A small bracket for antenna-feed tests has to stand on a 25 mm plywood deck, exactly where the deck has an 85 mm hand hole. Design the piece between them.

Take this piece's centre as origin.
- The hand hole's centre is at (5, 12).
- The bracket's foot is 5 mm thick and covers x = −79 to 49, y = −25 to 20. Its M5 × 20 screws are at (−49, 5) and (36, 5), driven from above.
- Bracket and feed weigh up to 2 kg, centred about 120 mm up. With the platform tilting and shaking, allow 0.85 g sideways.
- Steel lies directly under the deck, so nothing may come through the wood.

The bracket is swapped often, the base seldom. One per machine, 60 a year, dry hall.

The hole decides the size. Wood screws need solid ply, so the base must reach well past the hole's edge, 42.5 mm from its centre. A 190 mm disc does that. Its three screws lie at least 67 mm from the hole's centre, in sound wood, and clear of the bracket's foot.

Sideways load is small: 2 kg × 9.81 × 0.85 × 0.12 m = 2 N m, or about 20 N of pull on a wood screw.

Thickness comes from the bracket's screws. They enter 15 mm, so a 20 mm plate gives full M5 thread with no tip below, and the threads survive frequent swaps. Wood screws 40 mm long then bite 20 mm into the 25 mm deck and stop short of the steel. Their heads are countersunk.

Aluminium 6061-T6 keeps the thick disc light. It is laser-cut from plate, then drilled, countersunk and tapped in a jig.

The part in FreeCAD (millimetres):

```python
"""Stand base."""

import FreeCAD as App
import Part
from FreeCAD import Vector

CLEAR = {3: 3.4, 4: 4.5, 5: 5.5, 6: 6.6, 8: 9, 10: 11, 12: 14, 16: 18}
WOOD_SINK = 10
STAND_D, STAND_T, STAND_AT, STAND_SCREWS = 190, 20, (55, 505), [(0, -65), (-50, 55), (35, 72)]
GUSSET_AT = (126, 480)
GUSSET_SCREWS = [(-120, 30), (-35, 30)]


def shifted(points, by):
    return [(x + by[0], y + by[1]) for x, y in points]


STAND_THREADS = shifted(GUSSET_SCREWS, (GUSSET_AT[0] - STAND_AT[0], GUSSET_AT[1] - STAND_AT[1]))


def through(shape, points, diameter):
    for x, y in points:
        shape = shape.cut(Part.makeCylinder(diameter / 2, STAND_T + 2, Vector(x, y, -1)))
    return shape


base = Part.makeCylinder(STAND_D / 2, STAND_T)
base = through(base, STAND_SCREWS, CLEAR[5])
for x, y in STAND_SCREWS:
    # 90 degree countersink: as deep as its radius
    sink = Part.makeCone(0, WOOD_SINK / 2, WOOD_SINK / 2, Vector(x, y, STAND_T - WOOD_SINK / 2))
    base = base.cut(sink)
base = through(base, STAND_THREADS, 5)

result = base
Part.show(result)
```
